Six valves under a router's table each switch one vacuum area. This part gathers their suction and leads it to the pump. The valves' branches come up from below in one straight line at 0, 200, 400, 705, 905 and 1,105 mm from the first. Each is a 42.4 mm pipe with a 36 mm bore, joined through a bought saddle that reaches 36 mm to each side of its axis. The pump's hose needs a standard 2 inch (60.3 mm) fitting at the far end, and the near end is closed; both fittings cover 30 mm of pipe. A vacuum gauge needs a 6 mm tapping before the first valve. The vacuum is 0.8 bar. Bed legs leave 1,800 mm of width, and the axis runs 45 mm under a beam. One per machine, 30 a year.

Everything that joins this part is a standard pipe fitting, so it is a length of 60.3 × 3 PVC pipe, sawn and drilled. Six 36 mm holes in one wall match the branches' bores. The 54.3 mm bore has the area of a little over two branches.

The pipe runs 110 mm past the first and last branch, 1,325 mm in all. That leaves room between each end fitting and the nearest saddle. The 6 mm gauge hole uses it on the closed end: 50 mm from the end, it is 17 mm clear of the cap and 21 mm clear of the saddle. It faces the same way as the other holes, so one setting drills them all.

Collapse is no risk. A pipe with this wall buckles at about 10 bar, against 0.8.

CAD program (build123d, mm):

```python
"""Manifold. It lies along z from its closed end at z = 0, with the first branch at z = 110; +x points down in the machine."""

from build123d import *

VALVE_GROUPS = (-280, 425)
VALVE_PITCH = 200
VALVE_X = [middle + k * VALVE_PITCH for middle in VALVE_GROUPS for k in (-1, 0, 1)]
STUB = (42.4, 3)
MANIFOLD = (60.3, 3)
MANIFOLD_END = 110
MANIFOLD_L = VALVE_X[-1] - VALVE_X[0] + 2 * MANIFOLD_END
GAUGE_TAP = (6, 50)
UP = Rot(0, 0, 0)
RIGHT = Rot(0, 90, 0)
STANDS, HANGS = (Align.CENTER, Align.CENTER, Align.MIN), (Align.CENTER, Align.CENTER, Align.MAX)


def at(points, z=0, way=UP):
    """Places at (x, y) on the height z, or at (x, y, z), each looking out along way."""
    return [Pos(*p, *[z][len(p) - 2:]) * way for p in points]


def drill(places, d, depth):
    with Locations(*places):
        Cylinder(d / 2, depth, align=HANGS, mode=Mode.SUBTRACT)


def pipe(size, length):
    """Round tube along z; the grey PVC pipe is the 2 inch size, not the metric 63."""
    with BuildPart() as part:
        Cylinder(size[0] / 2, length, align=STANDS)
        Cylinder(size[0] / 2 - size[1], length, align=STANDS, mode=Mode.SUBTRACT)
    return part.part


def bore_of(size):
    return round(size[0] - 2 * size[1])


with BuildPart() as manifold:
    add(pipe(MANIFOLD, MANIFOLD_L))
    drill(at([(MANIFOLD[0] / 2, 0, x - VALVE_X[0] + MANIFOLD_END) for x in VALVE_X], way=RIGHT), bore_of(STUB), MANIFOLD[0] / 2)
    drill(at([(MANIFOLD[0] / 2, 0, GAUGE_TAP[1])], way=RIGHT), GAUGE_TAP[0], MANIFOLD[0] / 2)

result = manifold.part
```
